We need the upper body of a suction pool cleaner, 20,000 a year. It carries water from two ports into one outlet. Datum: x runs up its axis from the foot, y across, z toward the back.
- x = 157: joins the lower housing for good, watertight. Outside 43.4 mm wide, z -32.4 to 31.8; the ports lie one over the other with a 2 mm web between them, together 36.4 mm wide and 56.4 mm high. The housing's rim, 1.2 mm thick, stands round a socket 3 mm deep.
- x = 305: the float's collar, 37.2 mm wide inside, comes on from below. Its jaws, 3.2 mm long, reach in to y = ±15.4 at z = 0.
- x = 179 to 369: a clip-on weight with similar jaws, 19 mm long, to y = ±16.1, needs five settings; a 3.4 mm notch in the jaws takes a rib. Both clips have grooves at y = ±20, z = -12.
- x = 358 to 454: a skid below. It must clear the weight's floor, which lies at z = -39 and reaches up to x = 375.
- x = 461: a nut seats here, thread 45 × 2.5 mm. A sleeve of 36.5 mm enters the outlet from x = 469.

Loads: 60 N along the axis at the nut, or toward the back at the collar; 0.3 bar suction. Chlorinated water, sun. A 15 mm ball must pass.

The two ports set the form: two tubes, one over the other, sharing a web. Polypropylene stands chlorinated water and welds well to a housing of its own kind. Plain grades turn brittle in the sun, so it must be a UV-stabilised one. I injection mould it round two long cores that draw toward the seam, so the outer walls grow from 2.2 to 3.2 mm up the body. A third core forms the outlet, where the passages meet in a funnel.

The valley between the tubes gives the clips' jaws somewhere to lie. Six cross ribs stand in it, 47.5 mm apart; the lower five are the weight's settings. Two more, 3.6 mm apart, locate the collar's 3.2 mm jaws. A rail along each side fills the clips' grooves, with a gap where the collar's jaws pass.

A pull at the collar puts 60 N × 151 mm = 9 N m on the joint, which lies at x = 154, inside the housing's rim. A wall of only 0.8 mm all round would carry that at under 6 N/mm², but it takes more to stay watertight. With corners as round as the housing has lower down, the end of the body's tongue would thin to about 0.65 mm at all four, and the weld there would be 0.8 mm wide. So the outline has fuller corners at the seam, within the same 43.4 mm and the same height: the tongue's end is at least 1.3 mm thick, against 1.6 mm at its sides, and the weld at least 1.5 mm wide. The housing's designer is asked to fill out the rim, the socket and the land in it to the same section, which moves their corners out by about 3 mm at most. That must be done before the moulds are made: the tongue doesn't enter a socket with the present, rounder corners. A crest 3.4 mm thick along the back stiffens the body in that plane. The outlet's boss carries two turns of thread, cut away at both sides, where recesses core out the thick shoulder.

The model, in build123d:

```python
"""Main body."""

import math
from functools import cache
from build123d import *

DRAFT = 1.5
SIDES = (-1, 1)
WELD_MELT = 0.5               # welded pieces are drawn as moulded: each land has this much stock, which the hot plate takes off
SEAM_X, SEAM_W = 157, 2 * WELD_MELT + 0.2                         # the seam seen outside; the weld lies SOCKET_DEPTH below it, and closes the gap to a line
HOUSING = [(6, 45, 55, -33, 33, 0.85, 1), (12, 45, 52, -33, 33, 0.75, 1), (19, 45, 45, -32.8, 33, 0.55, 1),
           (27, 45, 36.5, -32.7, 33, 0.42, 1), (36, 45, 29, -32.7, 33, 0.4, 1), (48, 42, 24.2, -32.7, 33, 0.45, 1),
           (66, 33, 23.1, -32.6, 32.6, 0.33, 1), (90, 20, 22.7, -32.4, 31.6, 0.23, 0.38), (120, 4, 22, -32.6, 31.8, 0.2, 0.22),
           (140, 0, 21.8, -32.6, 31.8, 0.2, 0.22), (SEAM_X, 0, 21.7, -32.4, 31.8, 0.6, 0.6)]         # full corners at the seam, so that the weld is at least 1.5 wide there
BAND = [(SEAM_X + SEAM_W, *HOUSING[-1][2:]), (162, 21.5, -32.1, 31.7, 0.4, 0.4), (165, 20.4, -31.3, 31.2, 0.32, 0.33)]
SOCKET_DEPTH, SKIRT_T, TONGUE_PLAY = 3, 1.2, 0.2                  # the skirt locates the main body's tongue and hides the flash
TUBE_Z = 12                   # the two tubes lie this far over and under the axis
TUBE_X, TUBE_R, VALLEY_R = (160, 449), (18.4, 16.8), 4
RAIL_Y, RAIL_ROOT, RAIL_CREST = 20, 1.7, 0.7
RAIL_GAP = 4.6                # under the collar, whose jaws pass through it
RIB_X, RIB_PITCH, RIB_COUNT, RIB_T = 179, 47.5, 6, 3
CREST = [(74, 29), (98, 35.5), (140, 37), (220, 38), (320, 38.3), (392, 39), (424, 36), (446, 30.5), (459, 25.5)]
CREST_T, CREST_ROOT = 3.4, 22
GUSSET_X, GUSSET_Z, GUSSET_COUNT, GUSSET_SLANT, GUSSET_L, GUSSET_T = 193, 28, 5, 30, 44, 2.6
GUSSET_ROOF = [(0, 36.8), (10, 30.5), (16.2, 18)]
KEEL = [(358, 2.5, -28), (368, 5, -35.5), (380, 7.5, -39.5), (402, 8.5, -40.5), (420, 7.5, -41.5), (431, 3, -39.5), (444, 2.2, -33.5), (454, 2, -26)]
KEEL_ROOT, KEEL_WEB = -20, 3
KEEL_POCKET_X, KEEL_POCKET_Z, KEEL_POCKET_W, KEEL_PITCH, KEEL_POCKETS, KEEL_SLANT = 383, -37.5, 10.5, 15.5, 3, 38
SHOULDER = [(448.2, 20.5, 29.5, 0.35), (450.6, 24.8, 29, 0.15), (455, 26.8, 28.1, 0.02), (461, 27, 27, 0)]
SHOULDER_X = SHOULDER[-1][0]
BORE_DRAFT = 0.52
PORT_Y = 17.2
PASSAGE_R = 16.2              # where the tubes begin
FLARE = [(153, 18.6, 28.4), (159, 16.9, 28.1), (164.5, 11.5, 27.6)]    # leads the ports into the passages: place, half width, half height
WEB_T, WEB_DRAFT, WEB_END = 2, 0.25, 390                          # between the two passages
FUNNEL = [(449.5, 25.8), (463.5, 17.6)]                           # place, radius: it leads both passages into the outlet
OUTLET_X, OUTLET_CONE = FUNNEL[-1][0], [(447, 7.5), (453, 17.45)]
BOSS_END, BOSS_BORE_R, NUT_SEAT = 469, 18.4, 5                    # the nut's seat on the shoulder is a flat cone
RECESS_X, RECESS_R, RECESS_Y = 452.2, 24.2, 15.4                  # beside the boss, two recesses core out the shoulder
THREAD_X, THREAD_D, THREAD_PITCH, THREAD_TURNS = 463, 45, 2.5, 2  # moulded in the nut, and on the boss between the recesses
THREAD_DEPTH = 0.9
THREAD_CREST = 0.5
THREAD_FLANK = 30
COLLAR_JAW_L = 3.2
PIVOT_X = 305
WELD_X = SEAM_X - SOCKET_DEPTH
BOSS_R = THREAD_D / 2 - THREAD_DEPTH


def slope(degrees):
    return math.tan(math.radians(degrees))


def between(x, xs, values):
    return values[0] + (values[1] - values[0]) * (x - xs[0]) / (xs[1] - xs[0])


def nut_seat(r):
    """The point of the nut's seat at a radius."""
    return SHOULDER_X - (r - BOSS_R + 1) * slope(NUT_SEAT), r


def across(x, tilt=0):
    """The plane across the body at x; its own x is Y, its own y is Z."""
    return Plane((x, 0, 0), x_dir=(0, 1, 0), z_dir=(1, 0, slope(tilt)))


def mirrored(half):
    return [*half, *[(-u, v) for u, v in reversed(half) if u]]


def oval(plane, half, low, high, full_low, full_high, lean=DRAFT):
    """A section between an ellipse (fullness 0) and a rounded box (1), with draft away from its middle line."""
    mid, edges = (low + high) / 2, []
    for side, end, full, way in ((1, high, full_high, 1), (1, low, full_low, -1), (-1, low, full_low, 1), (-1, high, full_high, -1)):
        near, corner = 0.4 + 0.6 * full, 0.785 + 0.215 * full
        rise = end - mid
        drop = math.copysign(half * slope(lean), rise)
        poles = [(0, rise), (near, rise - near * drop), (corner, corner * (rise - drop)), (1, near * (rise - drop)), (1, 0)]
        edges.append(Edge.make_bezier(*[plane.from_local_coords((side * u * half, mid + v)) for u, v in poles[::way]]))
    return Face(Wire(edges))


def evenly(rows, count):
    """Rows at even steps, on curves that pass through the given ones and never overshoot them."""
    steps = [abs(b[0] - a[0]) for a, b in zip(rows, rows[1:])]
    rates = [[(v - u) / h for u, v in zip(a, b)] for a, b, h in zip(rows, rows[1:], steps)]
    slopes = [rates[0], *([2 * p * q / (p + q) if p * q > 0 else 0 for p, q in zip(a, b)] for a, b in zip(rates, rates[1:])), rates[-1]]
    out = []
    for i in range(count):
        run, k = i * sum(steps) / (count - 1), 0
        while k < len(steps) - 1 and run > steps[k]:
            run, k = run - steps[k], k + 1
        t, h = run / steps[k], steps[k]
        out.append([(1 + 2 * t) * (1 - t) ** 2 * a + t * (1 - t) ** 2 * h * p + t * t * (3 - 2 * t) * b + t * t * (t - 1) * h * q
                    for a, b, p, q in zip(rows[k], rows[k + 1], slopes[k], slopes[k + 1])])
    return out


def lofted(sections, ruled=False):
    return Solid.make_loft([section.outer_wire() for section in sections], ruled)


def outline(points, plane=Plane.XY):
    return Face(Wire.make_polygon([plane.from_local_coords(p) for p in points]))


def turned(profile):
    """A ring about X from (x, radius) points."""
    return Solid.revolve(outline(profile), 360, Axis.X)


def twin_section(x, r, valley=0):
    """Two circles, one over the other, with a rounded valley on each side."""
    centre = math.sqrt((r + valley) ** 2 - TUBE_Z ** 2)
    y, z = centre * r / (r + valley), TUBE_Z * valley / (r + valley)
    with BuildSketch(across(x)) as section:
        with BuildLine():
            for side in SIDES:
                ThreePointArc((-y, side * z), (0, side * (TUBE_Z + r)), (y, side * z))
                if valley:
                    ThreePointArc((side * y, -z), (side * (centre - valley), 0), (side * y, z))
        make_face()
    return section.sketch.faces()[0]


def rounded_section(x, half_y, half_z, corner):
    with BuildSketch(across(x)) as section:
        RectangleRounded(2 * half_y, 2 * half_z, corner)
    return section.sketch.faces()[0]


def seam_section(x, inset):
    _, _, half, low, high, *full = HOUSING[-1]
    return oval(across(x), half - inset, low + inset, high - inset, *full)


def crest(keep):
    """The fin along the back, below (Keep.BOTTOM) or above (Keep.TOP) the seam."""
    with BuildPart() as part:
        with BuildSketch(Plane.XZ):
            with BuildLine():
                Spline(*CREST)
                Polyline(CREST[-1], (CREST[-1][0], CREST_ROOT), (CREST[0][0], CREST_ROOT), CREST[0])
            make_face()
        extrude(amount=CREST_T / 2, both=True)
        fillet(part.edges().filter_by(GeomType.BSPLINE), CREST_T / 2 - 0.4)
        split(bisect_by=across(SEAM_X + SEAM_W * (keep == Keep.TOP)), keep=keep)
    return part.part


def gusset():
    """One slanted rib on both flanks of the crest, about x = 0."""
    with BuildPart() as part:
        with BuildSketch(Plane.XZ):
            with Locations((0, GUSSET_Z)):
                Rectangle(GUSSET_L, GUSSET_T, rotation=GUSSET_SLANT)
        extrude(amount=GUSSET_ROOF[-1][0] + 1, both=True, taper=DRAFT)
        with BuildSketch(Plane.YZ):
            with BuildLine():
                ThreePointArc(*GUSSET_ROOF)
                mirror(about=Plane.YZ)
                Line(GUSSET_ROOF[-1], (-GUSSET_ROOF[-1][0], GUSSET_ROOF[-1][1]))
            make_face()
        extrude(amount=GUSSET_L, both=True, mode=Mode.INTERSECT)
    return part.part


def keel():
    """The skid under the upper end: a web with slanted ribs and a bottom rail."""
    def pocket(x0, x1, z0):
        shift = lambda z: (z - KEEL_POCKET_Z) / slope(KEEL_SLANT)
        return [(x0 + shift(z0), z0), (x1 + shift(z0), z0), (x1 + shift(-18), -18), (x0 + shift(-18), -18)]

    starts = [KEEL_POCKET_X + i * KEEL_PITCH for i in range(KEEL_POCKETS)]
    tail = KEEL_POCKET_X - KEEL_PITCH + KEEL_POCKET_W
    with BuildPart() as part:
        add(lofted([oval(across(x), half, low, KEEL_ROOT, 0.6, 0.9) for x, half, low in evenly(KEEL, 14)]))
        for side in SIDES:
            with BuildSketch(Plane.XZ.offset(side * KEEL_WEB / 2)):
                Polygon(*pocket(tail - 50, tail, -45), align=None)
                for x in starts:
                    Polygon(*pocket(x, x + KEEL_POCKET_W, KEEL_POCKET_Z), align=None)
            extrude(amount=side * 9, taper=-DRAFT, mode=Mode.SUBTRACT)
    return part.part


def cross_rib(x):
    r = between(x, TUBE_X, TUBE_R) - 0.3
    half = [(x - RIB_T / 2, 0), (x - RIB_T / 2, r - 0.8), (x - RIB_T / 2 + 0.8, r), (x + RIB_T / 2 - 0.8, r), (x + RIB_T / 2, r - 0.8)]
    plan = half[1:] + [(u, -v) for u, v in reversed(half[1:])]
    return Solid.extrude(outline(plan, Plane.XY.offset(-TUBE_Z)), (0, 0, 2 * TUBE_Z))


@cache
def body_skin():
    """The main body before its cores."""
    rail = mirrored([(RAIL_Y - 3.6, -TUBE_Z - RAIL_ROOT), (RAIL_Y, -TUBE_Z - RAIL_CREST), (RAIL_Y, -TUBE_Z + RAIL_CREST), (RAIL_Y - 3.6, -TUBE_Z + RAIL_ROOT)])
    collar_stops = [PIVOT_X + side * (COLLAR_JAW_L + RIB_T + 0.4) / 2 for side in SIDES]
    with BuildPart() as part:
        add(lofted([twin_section(x, r, VALLEY_R) for x, r in evenly(list(zip(TUBE_X, TUBE_R)), 9)]))
        for start, end in ((TUBE_X[0] + 1, PIVOT_X - RAIL_GAP / 2), (PIVOT_X + RAIL_GAP / 2, TUBE_X[1] - 0.5)):
            extrude(outline(rail, across(start)), amount=end - start, dir=(1, 0, 0))
        add([cross_rib(x) for x in [RIB_X + i * RIB_PITCH for i in range(RIB_COUNT)] + collar_stops])
        add(lofted([oval(across(x), *sizes) for x, *sizes in BAND]))
        add(lofted([seam_section(WELD_X, SKIRT_T + TONGUE_PLAY + 0.4), seam_section(SEAM_X + SEAM_W + 1, SKIRT_T + TONGUE_PLAY - 0.2)], ruled=True))
        add(lofted([oval(across(x), half, -high, high, full, full, 0) for x, half, high, full in evenly(SHOULDER, 7)]))
        add(turned([nut_seat(BOSS_R - 2), nut_seat(THREAD_D), (BOSS_END, THREAD_D), (BOSS_END, BOSS_R - 2)]), mode=Mode.SUBTRACT)
        add(outlet_boss())
        add(crest(Keep.TOP))
        with Locations(*[(GUSSET_X + i * RIB_PITCH, 0, 0) for i in range(GUSSET_COUNT)]):
            add(gusset())
        add(keel())
    return part.part


def thread(x, root_r, crest_r):
    """The turns of a thread that begins at x."""
    way = math.copysign(1, crest_r - root_r)
    flank = [(crest_r - way * depth, THREAD_CREST / 2 + depth * slope(THREAD_FLANK)) for depth in (0.08, THREAD_DEPTH + 0.3)]
    section = outline([*[(r, -half) for r, half in flank[::-1]], (crest_r, 0), *flank], Plane.XZ)
    turn = Solid.sweep(section, Wire([Edge.make_helix(THREAD_PITCH, THREAD_PITCH, root_r)]), is_frenet=True)
    return [turn.moved(across(x + i * THREAD_PITCH).location) for i in range(THREAD_TURNS)]


def boss_core():
    return turned([(RECESS_X, 0), (RECESS_X, BOSS_R + 0.1), (BOSS_END, BOSS_R - 0.07), (BOSS_END, 0)])


def boss_recesses():
    """Their steel slides along the flanks of the boss, which have no thread."""
    with BuildPart() as part:
        add(turned([(RECESS_X, 0), (RECESS_X, RECESS_R - 0.15), (BOSS_END, RECESS_R + 0.15), (BOSS_END, 0)]))
        with BuildSketch(across(BOSS_END)):
            Rectangle(2 * RECESS_Y, 2 * THREAD_D)
        extrude(amount=RECESS_X - BOSS_END, taper=-1, mode=Mode.SUBTRACT)
        add(boss_core(), mode=Mode.SUBTRACT)
    return part.part


def outlet_boss():
    with BuildPart() as part:
        add(thread(THREAD_X, BOSS_R, THREAD_D / 2))
        with Locations((THREAD_X, 0, 0)):
            Box(THREAD_D, 2 * RECESS_Y - 0.8, 2 * THREAD_D, mode=Mode.INTERSECT)
        add(boss_core())
    return part.part


def passage_r(x):
    return PASSAGE_R - (x - TUBE_X[0]) * slope(BORE_DRAFT)


def web_t(x):
    return WEB_T + 2 * (x - SEAM_X) * slope(WEB_DRAFT)


@cache
def passages():
    """What the main body's two long cores form; their tips make the funnel, and go on into the outlet core, which steadies them."""
    (start, wide), (end, narrow) = FUNNEL
    tip = BOSS_END - 2
    web = [(x, web_t(x) / 2) for x in (WELD_X - 3, tip + 1)]
    with BuildPart() as part:
        add(lofted([twin_section(x, passage_r(x)) for x in (WELD_X - 0.9, tip + 1)], ruled=True))
        add(turned([(SEAM_X - 10, 0), (SEAM_X - 10, 40), (start - 20, 40), (start - 1, between(start - 1, (start, end), (wide, narrow))),
                    (tip, between(tip, (start, end), (wide, narrow))), (tip, 0)]), mode=Mode.INTERSECT)
        add(lofted([rounded_section(x, half_y, half_z, half_y - 0.3) for x, half_y, half_z in FLARE], ruled=True))
        with BuildSketch(Plane.XZ):
            Polygon(*[(x, -z) for x, z in web], *web[::-1], align=None)
        extrude(amount=PORT_Y + 5, both=True, mode=Mode.SUBTRACT)
    return part.part


@cache
def outlet_room():
    """What the outlet core forms: the seat of the sleeve, the outlet, and the gap over the web's end."""
    def gap(x, half_width):
        high = web_t(x) / 2 + 0.3
        return outline(mirrored([(half_width, -high), (half_width, high)]), across(x))

    waist = math.sqrt(passage_r(WEB_END) ** 2 - (TUBE_Z - web_t(WEB_END) / 2) ** 2)
    with BuildPart() as part:
        add(turned([(OUTLET_CONE[0][0], 0), *OUTLET_CONE, FUNNEL[-1], (OUTLET_X, BOSS_BORE_R - 0.15),
                    (BOSS_END + 1, BOSS_BORE_R), (BOSS_END + 1, 0)]))
        add(lofted([gap(WEB_END, waist - 1.3), gap(OUTLET_CONE[1][0] - 1, waist - 0.7)], ruled=True))
    return part.part


@cache
def make_main_body():
    """Two passages, one over the other, that meet in the outlet."""
    with BuildPart() as part:
        add(body_skin())
        add(boss_recesses(), mode=Mode.SUBTRACT)
        add(passages(), mode=Mode.SUBTRACT)
        add(outlet_room(), mode=Mode.SUBTRACT)
    return part.part


result = make_main_body()
```
